A steel bar swings in a fork at the ankle of a leg exoskeleton, 21 degrees each way, thousands of times a day. We need the washer that keeps the two from rubbing, one on each side of the bar.

Taking the pivot as datum: the bar is 6 mm thick and the fork's slot 7.2 mm. A bush of 12 mm outside diameter is pressed through the bar and stands out 0.5 mm on each side. The bar's eye has a radius of 15 mm at its narrowest. A stop pin crosses the slot 17 mm from the pivot, and its track in the bar begins 13.5 mm from the pivot.

Side loads are light, and nobody will oil it. The washer must stay on the bar while the bar is lowered into the fork. 800 a year.

The slot leaves 1.2 mm beside the bar. Two washers of 0.5 mm fill it to 0.2 mm, enough for a free swing without much rattle, and each ends level with the bush.

Acetal slides dry on steel and aluminium. It comes as sheet of even thickness, so a flat ring cut by laser is all that is needed, and another sheet thickness can be picked if a fork comes out wide.

The bore is 11.92 mm, 0.08 under the bush, so that the ring grips the bush's end and goes into the fork with the bar. That grip alone can't be trusted: a laser-cut bore varies by about 0.1 mm, and the chamfer on a bought bush, often about 0.6 mm long, can take up all of the 0.5 mm that stands out. So each washer is fitted with a thin smear of grease between ring and bar, which easily holds its 0.3 g while the bar is lowered. The swing doesn't depend on it afterwards.

The outside is 26 mm. That gives the widest face that still stays 0.5 mm inside the stop pin's track, so the pin can't catch its edge.

CAD program (FreeCAD, mm):

```python
"""Ankle washer. It sits on the end of the bush, which stands out of the bar, and goes into the fork with it, held to the bar by a smear of grease."""

import FreeCAD as App
import Part
from FreeCAD import Vector

WASHER_T = 0.5  # acetal sheet, picked by thickness for a free swing with little side play
ANKLE_BUSH_D = 12
ANKLE_WASHER_D = 26

outer = ANKLE_WASHER_D
bore = ANKLE_BUSH_D - 0.08
height = WASHER_T

piece = Part.makeCylinder(outer / 2, height)
piece = piece.cut(Part.makeCylinder(bore / 2, height + 2, Vector(0, 0, -1)))

result = piece
Part.show(result)
```
